- Job: stiffen the thin floor plate that reaches forward under a sweeper's side-brush drive, hold a floor sensor, and back the plastic nose cover when it hits something.
- Datum: front face of an upright bulkhead, and top of the floor plate. Both are 2 mm stainless 304, joined by a bend of 2 mm inside radius.
- A cross plate, 40 mm high, meets the rib's side 132 mm ahead.
- Sensor centre: 242 mm ahead, 18 mm up, on the outboard face. Two M3 screws, 18 mm apart, lie on its beam axis, which leans 40° forward from straight down.
- Nose cover's inner face: 277 mm ahead. It may be pushed back with 282 N, by both drive wheels at their peak torque.
- Between 59 and 142 mm ahead, the cover leaves 42 mm of height.
- The brush drive and cover weigh about 2 kg, centred 120 mm ahead.
- Indoor dust and grit; 400 a year.

The plate must be stiff upwards and take a push along its length, so a flat rib on edge does both. It is laser cut from 2 mm stainless 304, so it welds to its neighbours and needs no paint.

At the root it is 40 mm high, which fits under the cover's 42 mm and matches the cross plate. Its second moment is 2 × 40³ / 12 = 10,700 mm⁴; a 150 mm strip of the floor plate alone has 100. The 2 kg bends it with 2.4 N·m, or about 4.5 MPa.

A 3 mm corner cut at the root clears the bulkhead's bend. Further forward the rib drops to 21 mm, then rises to 33 mm to leave metal round the sensor's upper nut. The two 4.2 mm holes take self-clinching M3 nuts, because 2 mm is thin for a tapped thread.

The tip is 16 mm high and ends 275 mm ahead, 2 mm short of the cover. A push of 282 N gives about 10 MPa there.

The model, in CadQuery:

```python
"""Outrigger rib. Runs from the bulkhead into the nose cover, carries the floor sensor, and backs the cover with its tip. x runs forward, with the bulkhead's front face at x = 156; y runs up from the top of the floor plate; z = 0 is the middle of the sheet."""

import cadquery as cq

T = 2  # stainless sheet
CLINCH_HOLE = {3: 4.2, 4: 5.4, 5: 6.4}  # for self-clinching nuts, by thread
BULKHEAD_Y = 154
BASE_Z = 74
OUTRIGGER_H = 40
OUTRIGGER_END = 431
TIE_Y = 288
DROP_HOLES = 18
DROP_TILT = 40
DROP_FRONT = (398, 92)

root, sensor = BULKHEAD_Y + T, (DROP_FRONT[0], DROP_FRONT[1] - BASE_Z)

# corners (x, y, radius)
top = [
    (OUTRIGGER_END, 16, 3),
    (sensor[0] - 2, 33, 5),
    (sensor[0] - 16, 33, 5),
    (sensor[0] - 32, 20, 10),
    (TIE_Y + 15, OUTRIGGER_H, 20),
]

rib = (
    cq.Workplane("XY")
    .polyline([(root, 3), (root + 3, 0), (OUTRIGGER_END, 0), *[(x, y) for x, y, r in top], (root, OUTRIGGER_H)])
    .close()
    .extrude(T / 2, both=True)
)
for x, y, r in top:
    rib = rib.edges(cq.selectors.NearestToPointSelector((x, y, 0))).fillet(r)

# The screws of a drop sensor whose beam leans toward +x.
rib = (
    rib.faces(">Z")
    .workplane(origin=(sensor[0], sensor[1], 0))
    .polarArray(DROP_HOLES / 2, DROP_TILT - 90, 360, 2)
    .hole(CLINCH_HOLE[3])
)

result = rib
```
